Half of a toy's gearbox, closed by a left half at the plane x = 0. Datum: drive axle on that plane; (rearward, up), mm; this half runs toward -x.
- 2 mm shafts: axle (0, 0) and crank (-4.8, 11) pass through; gear shafts (8.9, 3.2) and (18.3, 6.7) end at x = -19.
- Gears in this half: on the crank 18.7 across, x = -10 to -7.5; on the axle 7.3 across, from x = -11 inward.
- Motor, 20.1 across with flats 15.1 apart, at (18.3, 16.7), its can ending at x = -17.5; a 6.1 boss and two tabs behind.
- Left half: 2.3 mm screws at (-19.4, 3), (-6, 29.7), (21, 29.7), (35.9, 13).
- Chassis: bosses at x = -23.5, (-12.5, -0.5) and (19, -0.5); the case dips into an opening 38.4 wide.
- A crank disc turns from x = -19.2 outward; the wheel's hub starts at x = -30.2.
- A leaning hand puts 55 N on the axle at x = -41.5.
- Greased, dust kept out. 100,000 a year.

The shafts run directly in the case, so it is acetal, which slides well on steel and saves separate bushes. A tub with 1.4 mm side walls and a 1.5 mm floor, parted at its rim, needs no slide: bearings, motor cradle and screw bosses all point along x.

Bearing holes are 2.1 mm with coned mouths. Those of the two gear shafts are over 6 mm deep, so that the shafts stand upright by themselves while the other half comes down. Coned pilots on the four bosses centre the halves.

The axle gets a sleeve out to x = -30, close to the wheel. A hand's 55 N puts up to 55 × 23.5 / 12 = 108 N on its end, or 1,190 N mm at the wall. The bare sleeve would see about 84 MPa, above acetal's yield. Gussets over and under it, 13 mm high at the wall, keep the stress to about 32 MPa at its worst place.

Two slotted feet take the chassis screws.

CAD program (build123d, mm):

```python
"""Right case. x points rearward, y up, and z along the brief's x; the drive axle stands at (82, 14)."""

import math
from build123d import *

THIN = 1.5
DRAFT = 0.75
SMALL_PILOT, SMALL_CLEAR, SMALL_BOSS = 1.8, 2.6, 4.8  # for 2.3 mm tapping screws
SCREW_L, PILOT_L = 8, 7.3  # a screw grips over two diameters; its pilot hole runs right through the boss
PLAY = 0.25  # room at the end of each gear shaft, in its blind bearing
LEAD_IN = 0.4  # chamfer at the mouth of a bore
CRANK_Z = 25
MODULE = 0.5
PINION, WHEEL, DRIVE_GEAR, LEG_PINION, CRANK_GEAR = 10, 30, 28, 12, 36
BEARING, BEARING_CONE = 2.1, 0.6  # close bearings, so that the teeth keep a contact ratio of 1.15 and more
TYRE_D = 28
TRAIN_RISE = 20
AXLE = Vector(82, TYRE_D / 2)
SECOND = AXLE + Vector(MODULE * (PINION + DRIVE_GEAR) / 2, 0).rotate(Axis.Z, TRAIN_RISE)
FIRST = SECOND + Vector(MODULE * (PINION + WHEEL) / 2, 0).rotate(Axis.Z, TRAIN_RISE)
MOTOR = FIRST + Vector(0, MODULE * (PINION + WHEEL) / 2)
CRANK_WAY = 180 - math.degrees(math.asin((CRANK_Z - AXLE.Y) / (MODULE * (LEG_PINION + CRANK_GEAR) / 2)))
CRANK = AXLE + Vector(MODULE * (LEG_PINION + CRANK_GEAR) / 2, 0).rotate(Axis.Z, CRANK_WAY)
CASE_HALF, CASE_BEARING = 19, 30
CASE = [(65.3, 12), (75, 4.4), (92, 4.4), (115.2, 14.6), (115.2, 41), (65.3, 41)]
CASE_LUGS = [(62.6, 17), (76, 43.7), (103, 43.7), (117.9, 27)]
LUG_T, LUG_PILOT = 3, 4  # the right half's lugs have pilots that enter the left one's
CASE_FEET, FOOT_X, FOOT_Z, FOOT_T, GUSSET = (69.5, 101), 23.5, 13.5, 2.4, 13
GEAR_SHAFT_L = 38
MOTOR_D = 20.1
MOTOR_FLATS = 15.1
MOTOR_BOSS = 6.1
MOTOR_TAB = 6.6


def pins(d, root, tip, places=((0, 0),), draft=DRAFT, plane=Plane.XY):
    """Drafted rounds, d across at the tip: bosses, or the pins that form holes."""
    way = math.copysign(1, tip - root)
    wide = d / 2 + abs(tip - root) * math.tan(math.radians(draft))
    seats = [Plane(plane.from_local_coords((x, y, root)), x_dir=plane.x_dir, z_dir=plane.z_dir * way) for x, y in places]
    return [Solid.make_cone(wide, d / 2, abs(tip - root), seat) if draft else Solid.make_cylinder(wide, abs(tip - root), seat) for seat in seats]


def mouths(d, z, way, places=((0, 0),), size=LEAD_IN):
    """Lead-in cones for bores of d, which run from z toward way."""
    return pins(d - 0.2, z - 0.1 * way, z + (size + 0.1) * way, places, 45)


def block(w, l, root, tip, at=(0, 0), draft=DRAFT):
    """A drafted block, w by l at the tip."""
    grow = 2 * abs(tip - root) * math.tan(math.radians(draft))
    with BuildPart() as made:
        with BuildSketch(Plane((*at, root))):
            Rectangle(w + grow, l + grow)
        extrude(amount=tip - root, taper=draft) if tip > root else extrude(amount=root - tip, dir=(0, 0, -1), taper=draft)
    return made.part


def motor_outline(more=0.0):
    with BuildSketch() as made:
        Circle(MOTOR_D / 2 + more)
        Rectangle(30, MOTOR_FLATS + 2 * more, mode=Mode.INTERSECT)
    return made.sketch


def case_body(side, inset=0.0):
    with BuildPart() as made:
        with BuildSketch() as plan:
            Polygon(*CASE, align=None)
            fillet(plan.vertices(), 4)
            if inset:
                offset(amount=0.1 - inset)
        extrude(amount=CASE_HALF - inset, dir=(0, 0, side), taper=DRAFT)
    return made.part


def case_half(side):
    """A tub that opens at z = 0, with its bearings and feet."""
    inner, face = side * (CASE_HALF - THIN), side * (CASE_HALF - 2 * THIN)
    gears, through = [tuple(FIRST)[:2], tuple(SECOND)[:2]], [tuple(AXLE)[:2], tuple(CRANK)[:2]]
    gear_face = face if side > 0 else inner + 5  # the right half's bearings are deep, and hold the shafts upright while the left one comes down
    with BuildPart() as case:
        add(case_body(side))
        add(case_body(side, THIN), mode=Mode.SUBTRACT)
        add(block(1.2, 35, inner, face, (AXLE.X, 22.7)))  # a rib backs the axle's gussets
        add(pins(5, inner, face, through) + pins(5, inner, gear_face, gears) + pins(5, side * CASE_HALF, side * CASE_BEARING, through[:1]))
        add(pins(4.4, side * CASE_HALF, side * (GEAR_SHAFT_L / 2 + PLAY + 1), gears))
        for x, thick, high in (CASE_HALF - 0.2, 1.4, GUSSET), (CASE_BEARING - 1, 1.2, 4.4):  # gussets over and under the axle's bearing
            with BuildSketch(Plane((AXLE.X, AXLE.Y, side * x))):
                Rectangle(thick, high)
        loft(ruled=True)
        add(pins(BEARING, 0, side * (GEAR_SHAFT_L / 2 + PLAY), gears, 0) + pins(BEARING, 0, side * (CASE_HALF + 1), through, 0), mode=Mode.SUBTRACT)
        add(mouths(BEARING, face, side, through, BEARING_CONE) + mouths(BEARING, gear_face, side, gears, BEARING_CONE), mode=Mode.SUBTRACT)
        add(pins(BEARING, side * (CASE_BEARING + 1), side * (CASE_HALF + 1), through[:1], 0.5), mode=Mode.SUBTRACT)  # the axle runs next to its gears, and bears out here when it is leant on
        if side > 0:
            add(pins(SMALL_BOSS + 1.4, 0, LUG_T, CASE_LUGS))
            add(pins(SMALL_CLEAR, -1, LUG_T + 1, CASE_LUGS, 0) + pins(LUG_PILOT + 0.05, -1, THIN + 0.1, CASE_LUGS, 5), mode=Mode.SUBTRACT)
        else:
            add(pins(SMALL_BOSS + 1.4, 0, -PILOT_L, CASE_LUGS) + pins(LUG_PILOT, 0, THIN, CASE_LUGS, 5))
            add(pins(SMALL_PILOT - 0.1, THIN + 1, -SCREW_L, CASE_LUGS, 0.5), mode=Mode.SUBTRACT)
        for y in CASE_FEET:
            add(block(7, FOOT_T, side * (CASE_HALF - 0.5), side * (FOOT_X + 3), (y, FOOT_Z + FOOT_T / 2 + 0.1), 0.5))
            with BuildSketch(Plane((y, FOOT_Z - 1, side * (FOOT_X + 3)), x_dir=(0, 0, 1), z_dir=(0, 1, 0))):
                SlotCenterToCenter(6, SMALL_CLEAR)
            extrude(amount=FOOT_T + 2, mode=Mode.SUBTRACT)
    return case.part


floor = Plane((*tuple(MOTOR)[:2], THIN - CASE_HALF))
with BuildPart() as case:
    add(case_half(-1))
    with BuildSketch(floor):  # cradle for the motor's can
        add(motor_outline(1.3))
        with Locations((0, MOTOR_FLATS / 2 + 1.2)):
            Rectangle(15, 2)
    extrude(amount=12, taper=0.5)
    with BuildSketch(floor.offset(12)):
        add(motor_outline(0.12))
    extrude(amount=-12, taper=0.5, mode=Mode.SUBTRACT)
    with BuildSketch(floor):  # rear bearing and terminals
        Circle(MOTOR_BOSS / 2 + 0.1)
        with GridLocations(2 * MOTOR_TAB, 0, 2, 1):
            Rectangle(3, 4)
    extrude(amount=-THIN, mode=Mode.SUBTRACT)

result = case.part
```
